At the tip of a robot arm, a force sensor measures what the tool feels. This part joins the last drive to the sensor and shelters a circuit board. Datum: its end face at the drive, depth toward the tool.

- Drive flange: spigot 89.9 mm across, 11 mm deep, with twelve radial M4 threads 6.5 mm deep in, from 15°. A 13 mm wide rubber band covers the screws; the arm is 104 mm across. The drive's wires come out at depth 22 mm.
- Sensor: 62 mm across, from depth 42 to 52 mm, with eight M4 threads on a 52 mm circle, from 22.5°.
- Tool flange, 100 mm across, from depth 52 mm. Only the sensor may touch it.
- Board: 78 mm across, on three M3 pillars with 6 mm studs at radius 35 mm, from 60°.
- M8 × 1 socket in the side.
- Load: 107 N·m and 294 N in any direction. Dusty hall.
- 400 a year.

All force must go through the sensor, so the skirt round it ends at 51.5 mm, 0.5 mm short of the tool flange. It shields the sensor without touching.

The part is turned from 6061-T6, as a cup on each side of a web. The web is 6 mm thick where the sensor is screwed on. A recess 2 mm deep centres the sensor with 0.045 mm of play a side. At 107 N·m of bending the worst of the eight M4 screws sees about 4 × 107 / (8 × 0.052) = 1030 N.

On the drive's side, an 86 mm bore takes the board and leaves 14 mm between the web and the drive's wires. A 12 mm hole in the web passes the sensor's lead. The wall there is 8.5 mm, enough for the M8 × 1 socket's thread. The rim is turned down to 101 mm over 13 mm, so that the band lies over the screw heads.

The pillars' M3 holes are drilled and tapped right through the web, which is 8 mm thick at radius 35 mm. In a blind hole 6 mm deep, a tap would leave about the last 1 mm without full thread, and the 6 mm studs would hold the pillars about that far off the web. Thread locker on the studs keeps the dust out.

CAD program (FreeCAD, mm):

```python
"""Tool housing. z = 0 is its end face at the drive, and the tool lies toward -z: depth 42 mm is z = -42."""

import FreeCAD as App
import Part
from FreeCAD import Vector
from math import cos, radians, sin

WRIST_LINK = 159.3
TOOL_LINK = 154.3
CLEAR = {2: 2.4, 2.5: 2.9, 3: 3.4, 4: 4.5, 5: 5.5, 6: 6.6, 8: 9, 10: 11, 12: 13.5}
SUNK_HEAD, SUNK_BY = 2.24, 0.3
SEAM, BAND, PORT_WALL = 1, 1.5, 7
MIDDLE_PLAY = 0.045  # a side, off pilots from 60 to under 100 across


class Port:
    """A socket that takes an output flange or a tube. Its radial screws lie under a rubber band."""

    def __init__(self, r, depth, screw, count, band, row):
        self.r = r
        self.depth = depth
        self.screw = screw
        self.count = count
        self.band = band
        self.row = row  # the screws from its face
        self.bore = r - PORT_WALL


PORT_104 = Port(52, 11, 4, 12, 13, 6.5)
WRIST_REACH = 68
WRIST_RISE = WRIST_LINK - WRIST_REACH - SEAM
TOOL_L = TOOL_LINK - WRIST_RISE - SEAM
TOOL_T = 11
TOOL_WEB = 36
TOOL_WEB_T = 6
TOOL_POSTS = 35
TOOL_SOCKET_Z = 21
TOOL_BORE = 12
SENSOR_R = 31
SENSOR_PCD = 52
SENSOR_SCREWS = 8
SENSOR_SEAT = 2


def countersink(d):
    return SUNK_HEAD * d + 2 * SUNK_BY


def polar(r, angle, z=0):
    return Vector(r * cos(radians(angle)), r * sin(radians(angle)), z)


def spread(count, start=0):
    return [start + 360 * k / count for k in range(count)]


def circle_of(r, angles, z=0):
    return [(polar(r, a, z), Vector(0, 0, 1)) for a in angles]


def radial(r, angles, z=0):
    return [(polar(r, a, z), polar(1, a)) for a in angles]


def bores(places, d, depth, sink=0):
    """Cutters for holes that go into the part from each place, against its outward axis."""
    over = 0.5
    cutters = []
    for point, axis in places:
        top = point + axis * over
        cutter = Part.makeCylinder(d / 2, depth + over, top, axis * -1)
        if sink:
            cone = Part.makeCone(sink / 2 + 0.5, d / 2 - 0.5, (sink - d) / 2 + 1, top, axis * -1)
            cutter = cutter.fuse(cone)
        cutters.append(cutter)
    return cutters


def eased(points, edge=0.4):
    """A turned outline (r, z), anticlockwise, with a lead-in chamfer on each square outside corner."""
    out = []
    for a, b, c in zip(points[-1:] + points[:-1], points, points[1:] + points[:1]):
        corner = Vector(b[0], b[1], 0)
        u = corner - Vector(a[0], a[1], 0)
        v = Vector(c[0], c[1], 0) - corner
        shortest = min(u.Length, v.Length)
        u.normalize()
        v.normalize()
        if u.cross(v).z > 0.95 and shortest > 2.2 * edge:
            out += [corner - u * edge, corner + v * edge]
        else:
            out.append(corner)
    return [(p.x, p.y) for p in out]


def half(points):
    """The half section of a round piece, to be revolved about z."""
    corners = [Vector(r, 0, z) for r, z in points]
    return Part.Face(Part.makePolygon(corners + corners[:1]))


def port_holes(port):
    places = radial(port.r - BAND, spread(port.count, 180 / port.count), -port.row)
    return bores(places, CLEAR[port.screw], PORT_WALL, sink=countersink(port.screw))


def tool_housing_outline():
    p, web, low = PORT_104, -TOOL_WEB - TOOL_WEB_T, TOOL_T + 0.5 - TOOL_L
    return eased([(TOOL_BORE / 2, web), (SENSOR_R + MIDDLE_PLAY, web), (SENSOR_R + MIDDLE_PLAY, web - SENSOR_SEAT), (p.bore, web - SENSOR_SEAT),
                  (p.bore, low), (p.r - 0.5, low), (p.r - 0.5, -p.band), (p.r - BAND, -p.band), (p.r - BAND, 0),
                  (p.bore, 0), (p.bore, -p.depth), (p.bore - 2, -p.depth), (p.bore - 2, -TOOL_WEB), (TOOL_BORE / 2, -TOOL_WEB)])


def tool_socket_place():
    return radial(PORT_104.r - 0.5, [0], -TOOL_SOCKET_Z)


def sensor_screws(pcd, z):
    return circle_of(pcd / 2, spread(SENSOR_SCREWS, 180 / SENSOR_SCREWS), z)


def tool_housing_holes():
    return (bores(sensor_screws(SENSOR_PCD, -TOOL_WEB), CLEAR[4], TOOL_WEB_T)
            + bores(circle_of(TOOL_POSTS, spread(3, 60), -TOOL_WEB), 3, TOOL_WEB_T + SENSOR_SEAT)  # right through, so that the pillars' studs don't bottom
            + port_holes(PORT_104) + bores(tool_socket_place(), 8, 9))


outline = tool_housing_outline()
holes = tool_housing_holes()

piece = half(outline).revolve(Vector(0, 0, 0), Vector(0, 0, 1), 360)
result = piece.cut(holes).removeSplitter()
Part.show(result)
```
